Two belts side by side must turn together on one bearing-mounted pair of pulleys. Please design the outer pulley of the pair; a robot has two such pairs, so 120 a year.

Datum: its outer face and axis.

- Belt: AT5, 16 mm wide, running between 1 mm thick flanges of 75 mm outside and 64 mm bore. The outer flange stays on for good and lies level with the outer face. The inner one lies loose against the partner.
- Partner: 44 teeth, and this one must match. It has three 4 mm sliding dowel holes on a 56 mm circle, with three M3 threads midway between them. It meets your inner face with a 1 mm step, on which the loose flange sits.
- Bearing: 47 mm outside, 7 or 12 mm wide, against a shoulder 13 mm in. Its inner parts need a 44 mm opening beyond.
- Torque between the pulleys: 24 Nm at peak.

Belts are changed on the robot, so the pair must part by hand.

Bar with 44 AT5 teeth already on it saves cutting teeth, so I turn the pulley from 6061-T6 toothed bar and finish the holes on the mill.

It is 18 mm long: 17 mm of teeth gives the 16 mm belt 0.5 mm at each side, and a 1 mm step carries the outer flange. The step is 64.1 mm in diameter, a press fit in the 64 mm flange. The flange's bore scatters, so retaining compound backs up the fit.

The bearing seat is 47 mm less a 0.012 mm grip, 13 mm deep, and the bore behind it is 44 mm.

Three 4 mm dowels are pressed in here and slide into the partner. At 24 Nm each takes 24 / (3 × 0.028) = 286 N, a shear of 23 MPa. On the 56 mm circle they leave 2.5 mm to the bearing seat and 3.3 mm to the tooth roots.

The M3 screws only hold the pair shut. Their heads lie in counterbores 6 mm wide and 4 mm deep.

The part in CadQuery (millimetres):

```python
"""Outer relay pulley."""

from math import cos, degrees, pi, radians, sin
import cadquery as cq

CLEARANCE = {3: 3.4, 4: 4.5, 5: 5.5, 6: 6.6, 8: 9}
BEARINGS = {"6801": (12, 21, 5), "6002": (15, 32, 9), "6805": (25, 37, 7), "6005": (25, 47, 12),
            "6806": (30, 42, 7), "6807": (35, 47, 7), "6907": (35, 55, 10), "6811": (55, 72, 9)}  # ISO 15: bore, outside, width
PRESS = 0.02  # seats for dowels and keys are so much under size
RING_GRIP = 0.012  # and those for bearings, M7
LEAD_IN = 0.5
AT5 = (5, 0.61, 1.1, 3.6, 2.6, 1.5)
WRIST_WHEEL = (AT5, 44)
RIM_SEAT = 64
RIM_T = 1
RIM_GRIP = 0.1
WRIST_LANE = (-42.5, 16)  # the belt: where its near edge runs in the robot, and its width
SEAT_L = 12
PULLEY_BORE = 44
RELAY_PCD = 56
RELAY_HEAD = (6, 4)  # the counterbores for the M3 screws' heads: diameter, depth


def polar(r, angle, centre=(0, 0)):
    return centre[0] + r * cos(radians(angle)), centre[1] + r * sin(radians(angle))


def seat_for(bearing):
    return BEARINGS[bearing][1] - RING_GRIP


def tip_radius(wheel):
    (pitch, pitch_line, *_), teeth = wheel
    return teeth * pitch / (2 * pi) - pitch_line


def tooth_points(wheel):
    """The outline of a timing pulley."""
    (_, _, depth, top, root, _), teeth = wheel
    tip = tip_radius(wheel)
    gap = ((tip, -top / 2), (tip - depth, -root / 2), (tip - depth, root / 2), (tip, top / 2))
    return [polar(r, 360 * k / teeth + degrees(aside / r)) for k in range(teeth) for r, aside in gap]


TEETH_W = WRIST_LANE[1] + 1  # of the wrist's pulleys


def make_outer_relay_pulley():
    """Its dowels are pressed in on the bench, and slide into the inner pulley by hand."""
    # the teeth, on a step that is so much larger than the flange's bore
    pulley = (
        cq.Workplane("XY")
        .circle((RIM_SEAT + RIM_GRIP) / 2)
        .extrude(RIM_T)
        .faces(">Z").workplane(origin=(0, 0, 0))
        .polyline(tooth_points(WRIST_WHEEL)).close()
        .extrude(TEETH_W)
    )
    # the bore, and the bearing's seat with its lead-in
    pulley = (
        pulley
        .faces(">Z").workplane(origin=(0, 0, 0))
        .hole(PULLEY_BORE)
        .faces("<Z").workplane(origin=(0, 0, 0))
        .hole(seat_for("6807"), SEAT_L + RIM_T)
        .faces("<Z").edges(cq.selectors.RadiusNthSelector(0))
        .chamfer(LEAD_IN)
    )
    # the dowels and the screws
    return (
        pulley
        .faces("<Z").workplane(origin=(0, 0, 0))
        .polarArray(RELAY_PCD / 2, 0, 360, 3)
        .hole(4 - PRESS)
        .faces("<Z").workplane(origin=(0, 0, 0))
        .polarArray(RELAY_PCD / 2, 60, 360, 3)
        .cboreHole(CLEARANCE[3], *RELAY_HEAD)
    )


result = make_outer_relay_pulley()
```
